Eight M8 screw heads and a grease plug at a robot's shoulder must be closed off from a clean room, and come free again for greasing. They sit on the flat outer face of the upper arm, which is the datum. The heads stand 6 mm out of it and lie within Ø55; the plug is in the middle, flush with the face. Eight M4 threads on Ø106 surround them, and the face is flat out to Ø117. The part turns with the arm, carries no load beyond a knock or a wiping cloth, and is seen from the front of the cell. Make 300 a year.

The part is a shallow cup, turned from 6061 bar; at 300 a year that needs no mould or pattern. It is Ø114, inside the flat face, and 12 mm high. The cavity is Ø92 and 10 mm deep, so the screw heads clear it by 4 mm, and a 2 mm skin closes the top.

The rim is 11 mm wide because of the screws. Each M4 head sits in a Ø10 counterbore on the Ø106 circle, which leaves 2 mm of wall towards the cavity and breaks out through the side. The counterbores leave 3 mm under the heads, so the heads lie 5 mm below the top. A 4 mm radius rounds the outer edge, where a cloth would catch.

CAD program (FreeCAD, mm):

```python
"""Shoulder cap."""

import math

import FreeCAD as App
import Part
from FreeCAD import Vector

CLEAR = {2.5: 2.9, 3: 3.4, 4: 4.5, 5: 5.5, 6: 6.6, 8: 9}
CAP_D, CAP_T, CAP_CROWN, CAP_SEAT, CAP_SCREW_IN, CAP_SCREWS = (114, 98), (12, 9), 2, 3, 4, ((8, 0), (3, 55))  # the screws' number and phase


def circle_of(r, n, phase=0, z=0):
    spot = App.Placement(Vector(r, 0, z), App.Rotation())
    return [App.Placement(Vector(), App.Rotation(Vector(0, 0, 1), phase + 360 * k / n)) * spot for k in range(n)]


def holes(shape, places, d, depth):
    drill = Part.makeCylinder(d / 2, depth, Vector(0, 0, -depth))
    return shape.cut([drill.transformed(place.toMatrix()) for place in places])


def sunk(shape, places, m, depth, sink, d=None):
    """Clearance holes with a counterbore for a cap screw."""
    shape = holes(shape, places, CLEAR[m], depth)
    return holes(shape, places, d or 2 * m, sink)


k = 0
r, t = CAP_D[k] / 2, CAP_T[k]
chamfer, fillet = 0.3, 4
bend = fillet * (1 - math.sqrt(0.5))

outline = Part.makePolygon([
    Vector(r - fillet, 0, t),
    Vector(0, 0, t),
    Vector(0, 0, t - CAP_CROWN),
    Vector(r - 11, 0, t - CAP_CROWN),
    Vector(r - 11, 0, 0),
    Vector(r - chamfer, 0, 0),
    Vector(r, 0, chamfer),
    Vector(r, 0, t - fillet),
])
corner = Part.Arc(Vector(r, 0, t - fillet), Vector(r - bend, 0, t - bend), Vector(r - fillet, 0, t)).toShape()
section = Part.Face(Part.Wire(outline.Edges + [corner]))

cap = section.revolve(Vector(0, 0, 0), Vector(0, 0, 1), 360)
cap = sunk(cap, circle_of(r - CAP_SCREW_IN, *CAP_SCREWS[k], z=t), 4, t, t - CAP_SEAT, 10)

result = cap
Part.show(result)
```
